The hand of our robot tilts on this part. Origin is the wrist centre; x points forward along the forearm, y along the tilt axis.

The forearm ends at x = −159: a 52 mm spigot, 4 long, eight M8 screws at (±45, ±32) and (±32, ±45), dowels at z = ±45. Ahead of it two 52×15 bearings of the drive shaft lie at x = −154.5 to −139.5 and −79 to −64. Bevel gears meet at the centre. On the +y side a bearing plate seats at y = 33: 92 spigot, 3 long, eight M6 at 60 radius. On the −y side a hard sleeve of 55 bore sits from y = −61 to −42, with a 47×12 bearing inside at −50 to −38. Elsewhere the hand's walls stand at y = −52 (−43 near the tilt axis) and 45, and 88 ahead of the axis, but only 55.5 ahead below y = −4; it tilts ±130°. At zero tilt a 4 mm pin through the hand's rim enters the neck at x = −76, z = 0.

Tilt torque peaks at 610 N m, bending at the rear face at 1,200. Coolant outside, grease inside. 400 yearly.

The part is a T: a neck from the forearm and a crossing barrel for the tilt axis, both hollow for gears and grease. A356 cast in sand round a T-shaped core gives that shape at low weight, far out on the arm.

One 52 mm bore through the neck takes both shaft bearings and the forearm's spigot, so they share an axis. At the bore's inner end the wall is 9 mm in a 70 mm neck, but 7 mm on the +y side, where the neck is cut flat at y = 33 to clear the bearing plate; even the full 1,200 N m gives about 53 MPa there. Just behind, the zero pin's hole ends 1.8 mm short of the bore.

On the +y side the barrel widens to a 144 mm disc for the bearing plate. Eight M6 screws at 60 mm radius hold the 610 N m by friction. The neck runs into the disc with an 8 mm radius, because the reversing torque would crack a sharp corner. On the −y side a short trunnion, 55.05 mm across, takes the sleeve as a press fit. Two M6 ports, above and below, change the grease.

The model, in FreeCAD:

```python
"""Wrist body."""

import FreeCAD as App
import Part
from FreeCAD import Vector
from math import cos, radians, sin, tan

ACROSS = {"X": ((1, 0, 0), (0, 1, 0), (0, 0, 1)), "Y": ((0, 1, 0), (1, 0, 0), (0, 0, 1)), "Z": ((0, 0, 1), (1, 0, 0), (0, 1, 0))}
PITCH = {3: 0.5, 4: 0.7, 5: 0.8, 6: 1, 8: 1.25, 10: 1.5, 12: 1.75}
CLEARANCE = {3: 3.4, 4: 4.5, 5: 5.5, 6: 6.6, 8: 9, 10: 11, 12: 13.5}
COUNTERBORE = {4: 8, 5: 9.5, 6: 11, 8: 14.5, 10: 17.5, 12: 20}


class Holes:
    """Like holes in the face that looks toward `out` at height `at`."""

    def __init__(self, out, at, points, d, depth, thread=0, thread_depth=0, sink=0, sink_depth=0):
        self.out, self.at, self.points = out, at, points
        self.d, self.depth = d, depth
        self.thread, self.thread_depth = thread, thread_depth
        self.sink, self.sink_depth = sink, sink_depth


class Seat:
    """A bored seat with a flat floor and a lead-in. `cored` is the hole that is there before it."""

    def __init__(self, out, at, d, depth, cored, lead=0.8):
        self.out, self.at = out, at
        self.d, self.depth = d, depth
        self.cored, self.lead = cored, lead


def polar(radius, angle):
    return radius * cos(radians(angle)), radius * sin(radians(angle))


def ring(diameter, count, first=0):
    return tuple(polar(diameter / 2, first + 360 * k / count) for k in range(count))


def fourfold(u, v):
    return tuple((a * u, b * v) for a, b in ((1, 1), (-1, 1), (-1, -1), (1, -1)))


def oblong(u0, u1, v0, v1, radius=0):
    return [(u0, v0, radius), (u1, v0, radius), (u1, v1, radius), (u0, v1, radius)]


def tapped(out, at, points, size, depth):
    return Holes(out, at, points, round(size - PITCH[size] + 0.01, 1), depth + 3 * PITCH[size], size, depth)


def clear(out, at, points, size, depth, sunk=0):
    return Holes(out, at, points, CLEARANCE[size], depth, sink=COUNTERBORE[size] if sunk else 0, sink_depth=sunk)


def reamed(out, at, points, d, depth):
    return Holes(out, at, points, d, depth)


def wrist_port(out, at, points, depth):
    return Holes(out, at, points, 5, depth, 6, 11)


FOREARM = 950
DRAFT = 1
NIP = 0.01  # off a seat that a bearing is pressed into, M6
SHIM = 0.5  # nominal; each shim ring is chosen at assembly
SPLIT_X = 791
MARK_PIN = 4
COLLAR_HALF = 55
COLLAR_FLAT = 38
NECK_BORE = 52
COLLAR_BOLTS, COLLAR_DOWEL = fourfold(45, 32) + fourfold(32, 45), ring(90, 2, 90)  # 990 N m by friction alone
NECK_X = SPLIT_X - FOREARM
NECK = [(46, -135.5), (39, -128, 12), (35, -66, 100), (35, 0)]
NECK_BLEND = 8  # into the disc
BARREL_R, BARREL_Y, WRIST_DISC_R, WRIST_DISC_Y, TRUNNION_D, TRUNNION_Y = 45, -41, 72, (8, 33), 55.05, (-61, -42)
TRUNNION_CLOSURE = 0.02
DISC_CLEAR_R = 75
PLATE_BOLTS = tuple(polar(60, side * a) for a in (20, 55, 90, 125) for side in (1, -1))
BODY_NECK_SEAT = Seat("-X", NECK_X, NECK_BORE - NIP, 95 + SHIM, 46)
BODY_PLATE_SEAT = Seat("+Y", WRIST_DISC_Y[1], 92, 4, 86)
BODY_SIDE_MOUTH = Seat("-Y", TRUNNION_Y[0], 47.5, 10, 40)  # leads the bearing in, under the sleeve
BODY_SIDE_SEAT = Seat("-Y", TRUNNION_Y[0] + BODY_SIDE_MOUTH.depth, 47 - NIP + TRUNNION_CLOSURE, 13 + SHIM, 40, lead=0)
BODY_SIDE_WAY = Seat("-Y", SHIM - 38, 44, 27 - SHIM, 40, lead=0)
BODY_COLLAR_TAPS = tapped("-X", NECK_X, COLLAR_BOLTS, 8, 16)
BODY_DOWEL = reamed("-X", NECK_X, COLLAR_DOWEL, 8, 11)
BODY_PLATE_HOLES = clear("-Y", WRIST_DISC_Y[0], PLATE_BOLTS, 6, 29, 8)
BODY_GREASE = [wrist_port(out, side * BARREL_R, [(0, -22)], 25) for out, side in (("+Z", 1), ("-Z", -1))]
J5_MASTER = [(-76, 0)]  # the pin passes the hand's rim into the neck at zero tilt
BODY_MASTER = reamed("+Y", 36, J5_MASTER, MARK_PIN, 7)
CHEEK_Y = 45


def point(axis, at, u=0, v=0):
    along, first, second = [Vector(*way) for way in ACROSS[axis[-1]]]
    return along * at + first * u + second * v


def outline(corners, start, right, up):
    """A wire through corners (u, v) or (u, v, radius), with u along `right` and v along `up`."""
    count = len(corners)
    points = [start + right * corner[0] + up * corner[1] for corner in corners]
    joints = []
    for k, corner in enumerate(corners):
        p = points[k]
        radius = corner[2] if len(corner) > 2 else 0
        if not radius:
            joints.append([p])
            continue
        a = (points[k - 1] - p).normalize()
        b = (points[(k + 1) % count] - p).normalize()
        half = a.getAngle(b) / 2
        reach = radius / tan(half)
        middle = (a + b).normalize()
        joints.append([p + a * reach, p + middle * (radius / sin(half) - radius), p + b * reach])
    edges = []
    for k, joint in enumerate(joints):
        if len(joint) == 3:
            edges.append(Part.Arc(*joint).toShape())
        edges.append(Part.LineSegment(joint[-1], joints[(k + 1) % count][0]).toShape())
    return Part.Wire(edges)


def spun(out, profile, at=0, centre=(0, 0)):
    """Revolves a profile of (radius, height) or (radius, height, corner) about an axis."""
    way = point(out, -1 if out[0] == "-" else 1)
    across = Vector(*ACROSS[out[-1]][1])
    radial = across * cos(radians(7)) + way.cross(across) * sin(radians(7))
    start = point(out, at, *centre)
    return Part.Face(outline(profile, start, radial, way)).revolve(start, way, 360)


def rod(axis, start, end, d):
    return spun(axis, [(0, start), (d / 2, start), (d / 2, end), (0, end)])


def merged(shape):
    """Joins the faces that lie on one surface, cones and tori too."""
    if not hasattr(Part, "ShapeUpgrade"):
        return shape.removeSplitter()
    unify = Part.ShapeUpgrade.UnifySameDomain(shape)
    unify.build()
    return unify.shape()


def drill(*groups):
    """Holes with their threads, sinks and drill points, as solids to cut."""
    cuts = []
    for holes in groups:
        r, mouth = holes.d / 2, max(holes.thread, holes.d) / 2
        if holes.sink_depth:
            wall = [(holes.sink / 2, 2), (holes.sink / 2, -holes.sink_depth), (mouth, -holes.sink_depth)]
        else:
            wall = [(mouth, 0.5)]
        if holes.thread:
            wall += [(mouth, -holes.thread_depth), (r, -holes.thread_depth)]
        wall.append((r, -holes.depth))
        tip = -holes.depth - r / tan(radians(59))
        cuts += [spun(holes.out, [(0, wall[0][1]), *wall, (0, tip)], holes.at, centre) for centre in holes.points]
    return cuts


def bore(*seats):
    """Seats, each with its lead-in, as solids to cut."""
    cuts = []
    for seat in seats:
        r = seat.d / 2
        mouth = [(r + seat.lead + 0.5, 0.5), (r, -seat.lead)] if seat.lead else [(r, 0.5)]
        cuts.append(spun(seat.out, [(0, 0.5), *mouth, (r, -seat.depth), (0, -seat.depth)], seat.at))
    return cuts


def octagon(half, flat, corner):
    """A square with cut corners, in (y, z); its upright sides lean in from the parting at z = 0."""
    side = [(half - 0.8, -flat, corner), (half, 0), (half - 0.8, flat, corner), (flat, half, corner), (-flat, half, corner)]
    return side + [(-u, -v, *rest) for u, v, *rest in side]


def collar(face, back):
    """Half of the octagonal collar, from its machined face to its back."""
    wire = outline(octagon(COLLAR_HALF, COLLAR_FLAT, 4), Vector(face, 0, 0), Vector(0, 1, 0), Vector(0, 0, 1))
    return Part.Face(wire).extrude(Vector(back - face, 0, 0))


def tilt_mark():
    """Zero mark of the tilt axis."""
    start, end = -25, -50
    inset = (start - end) * tan(radians(3 * DRAFT))
    right, up = Vector(1, 0, 0), Vector(0, 0, 1)
    foot = outline(oblong(-72, -52, -9, 9, 3), Vector(0, start, 0), right, up)
    top = outline(oblong(-72 + inset, -52 - inset, -9 + inset, 9 - inset, 3 - inset), Vector(0, end, 0), right, up)
    mark = Part.makeLoft([foot, top], True, True)
    return mark.makeFillet(1.5, [e for e in mark.Edges if e.BoundBox.YMax < end + 0.1])


def wrist_body_outside():
    y0, y1 = WRIST_DISC_Y

    neck = spun("X", [(0, NECK[0][1]), *NECK[:-1], (NECK[-1][0], 100), (0, 100)])
    disc = spun("Y", [(0, y0 - 1.6), (WRIST_DISC_R, y0, 5), (WRIST_DISC_R, 60), (0, 60)])
    blend = merged(neck.fuse(disc))
    # only the curves where the neck meets the disc are splines
    blend = blend.makeFillet(NECK_BLEND, [e for e in blend.Edges if isinstance(e.Curve, Part.BSplineCurve)])
    blend = blend.common(Part.makeBox(100, y1 + 20, 120, Vector(-100, -20, -60)))

    body = collar(NECK_X, NECK_X + 23)
    body = body.fuse(spun("X", [(0, NECK_X + 10), (NECK[0][0], NECK_X + 10), *NECK, (0, 0)]))
    body = body.fuse(spun("Y", [(0, TRUNNION_Y[0]), (29.5, TRUNNION_Y[0]), (29.5, BARREL_Y - 0.4), (BARREL_R, BARREL_Y, 6), (BARREL_R, y0 - 0.6, 4),
                                (WRIST_DISC_R, y0, 5), (WRIST_DISC_R, y1), (0, y1)]))
    body = body.fuse(tilt_mark())
    return merged(body.fuse(blend))


def wrist_body_rooms():
    side, plate = BODY_SIDE_SEAT.cored / 2, BODY_PLATE_SEAT.cored / 2
    return [
        rod("X", NECK_X - 10, -5, BODY_NECK_SEAT.cored),
        spun("Y", [(0, -75), (side, -75), (side, 0), (30, 12), (plate, 12, 3), (plate, 45), (0, 45)]),
    ]


body = wrist_body_outside().cut(wrist_body_rooms())
r, (end, shoulder) = TRUNNION_D / 2, TRUNNION_Y
body = body.cut(spun("Y", [(r, shoulder), (35, shoulder), (35, end - 1), (r - 1.5, end - 1), (r, end + 0.5)]))
body = merged(body.cut(rod("Y", WRIST_DISC_Y[1], CHEEK_Y, 2 * DISC_CLEAR_R)))
body = body.cut(bore(BODY_NECK_SEAT, BODY_PLATE_SEAT, BODY_SIDE_MOUTH, BODY_SIDE_SEAT, BODY_SIDE_WAY))
body = body.cut(drill(BODY_COLLAR_TAPS, BODY_DOWEL, BODY_PLATE_HOLES, BODY_MASTER, *BODY_GREASE))

result = body
Part.show(result)
```
